- Ends a carbon fibre arm tube in a flange that can be unbolted.
- Tube: 74 mm outside, 67 mm bore, its end 10 mm from the flange's face. A 3.6 mm hole in its wall, 20 mm from its end, fixes its angle while the joint is made. Its ends carry a glass ply over the carbon.
- Mating face: a 76 mm register 2 mm high, eight M6 threads on a 90 mm circle, which at two of the arm's three joints start 8 mm behind the face, under a plate with clearance holes, and a 5 mm dowel on that circle midway between two threads, standing up to 6 mm proud. It is 104 mm round, with four flats 98 mm apart.
- The M6 screws go in from the tube's side with the tube in place; heads are 10 mm across.
- A 52 mm motor passes through.
- Worst load: 450 N·m bending.
- Outdoors, wet and gritty.
- 60 a year.

With 450 N·m to pass from tube to flange, I choose a long bonded sleeve. It overlaps the tube by 68 mm with a 0.1 mm glue line. The pull at the outer fibre is 450,000 / (π × 37²) = 105 N/mm, a mean of 1.5 MPa along the bond, which is modest for epoxy. The tube's glass ply keeps its carbon off the aluminium, which would otherwise corrode in the wet; the tube's cut end is bedded in the same glue.

It is turned from 6061 bar, then fluted and anodised. The wall tapers from 9.9 mm at the flange to 1.7 mm at the tip, so the sleeve gives with the tube and the glue isn't overloaded at its end.

Eight flutes, 12.5 mm wide, let the screws and their heads slide in beside the tube. They leave just under 2 mm of wall at their floors, and eight ribs between them stiffen the flange.

An M5 set screw with a 3.5 mm dog point passes through one rib into the tube's hole and holds the angle while the glue sets. The flange is 8 mm thick. The tube stops on a shoulder with a 67 mm bore, flush with its own.

CAD program (FreeCAD, mm):

```python
"""Tube socket."""

import math

import FreeCAD as App
import Part
from FreeCAD import Vector

CLEAR = {2: 2.4, 2.5: 2.9, 3: 3.4, 4: 4.5, 5: 5.5, 6: 6.6, 8: 9}
LEAD = 0.5  # lead-in chamfer
DOWEL_FIT = 0.02  # the dowel's hole is reamed so much over size, to slip onto it
BARREL_R = 52
BARREL_FLAT = 49
FLANGE_CIRCLE = 45
FLANGE_DOWEL = 5
FLANGE_DOWEL_AT = 45
FLANGE_DOWEL_IN = 6
REGISTER = 76
REGISTER_HIGH = 2
TUBE_D = 74
TUBE_BORE = 67
GLUE = 0.1
TUBE_SEAT = 10
SOCKET_LONG, SOCKET_FLANGE, SOCKET_ROOT, SOCKET_TIP, FLUTE = 78, 8, 47, 38.8, 12.5
TUBE_SCREW = 5
TUBE_SCREW_AT = 30
SPOT_FACE, SPOT_FACE_AT = 11, 42.8  # round the set screw
X, Z = Vector(1, 0, 0), Vector(0, 0, 1)


def polar(r, angle):
    return r * math.cos(math.radians(angle)), r * math.sin(math.radians(angle))


def ring_of(r, count=8, first=22.5):
    return [polar(r, first + 360 * k / count) for k in range(count)]


def chamfered(profile):
    """The corners of a profile; a third number breaks that corner by so much."""
    points = []
    for before, corner, after in zip(profile[-1:] + profile, profile, profile[1:] + profile[:1]):
        if len(corner) == 2:
            points.append(corner)
            continue
        for other in (before, after):
            share = corner[2] / math.hypot(other[0] - corner[0], other[1] - corner[1])
            points.append((corner[0] + (other[0] - corner[0]) * share, corner[1] + (other[1] - corner[1]) * share))
    return points


def turned(profile):
    """Revolves a profile of (radius, height) about Z."""
    points = [Vector(r, 0, z) for r, z in chamfered(profile)]
    section = Part.Face(Part.makePolygon(points + points[:1]))
    return section.revolve(Vector(0, 0, 0), Z, 360)


def flange_flats():
    size = 2 * BARREL_FLAT
    return Part.makeBox(size, size, 4 * SOCKET_LONG, Vector(-BARREL_FLAT, -BARREL_FLAT, -2 * SOCKET_LONG))


def flute():
    """A flute along X, round at its inner end and open outwards."""
    inner, outer, half = FLANGE_CIRCLE + 0.3, FLANGE_CIRCLE + 0.3 + 2 * FLUTE, FLUTE / 2
    start = Vector(inner, -half, SOCKET_FLANGE)
    end = Vector(inner, half, SOCKET_FLANGE)
    sides = Part.makePolygon([start, Vector(outer, -half, SOCKET_FLANGE), Vector(outer, half, SOCKET_FLANGE), end])
    tip = Part.Arc(end, Vector(inner - half, 0, SOCKET_FLANGE), start).toShape()
    return Part.Face(Part.Wire(sides.Edges + [tip])).extrude(Z * SOCKET_LONG)


FLANGE_PIN = polar(FLANGE_CIRCLE, FLANGE_DOWEL_AT)
SOCKET = [
    (REGISTER / 2, 0, LEAD), (BARREL_R, 0, LEAD), (BARREL_R, SOCKET_FLANGE, LEAD), (SOCKET_ROOT, SOCKET_FLANGE), (SOCKET_TIP, SOCKET_LONG), (TUBE_D / 2 + GLUE, SOCKET_LONG, LEAD),
    (TUBE_D / 2 + GLUE, TUBE_SEAT), (TUBE_BORE / 2, TUBE_SEAT), (TUBE_BORE / 2, REGISTER_HIGH + 0.5), (REGISTER / 2, REGISTER_HIGH + 0.5),
]

part = turned(SOCKET).common(flange_flats())

for k in range(8):  # flutes over the screws leave eight ribs
    part = part.cut(flute().rotated(Vector(0, 0, 0), Z, 22.5 + 45 * k))

for x, y in ring_of(FLANGE_CIRCLE):
    part = part.cut(Part.makeCylinder(CLEAR[6] / 2, SOCKET_FLANGE, Vector(x, y, 0), Z))

part = part.cut(Part.makeCylinder((FLANGE_DOWEL + DOWEL_FIT) / 2, FLANGE_DOWEL_IN + 0.5, Vector(*FLANGE_PIN, 0), Z))

screw = Vector(-SOCKET_ROOT, 0, TUBE_SCREW_AT)
part = part.cut(Part.makeCylinder(TUBE_SCREW / 2, SOCKET_ROOT - TUBE_BORE / 2, screw, X))
part = part.cut(Part.makeCylinder(SPOT_FACE / 2, SOCKET_ROOT - SPOT_FACE_AT, screw, X))

result = part.removeSplitter()
Part.show(result)
```
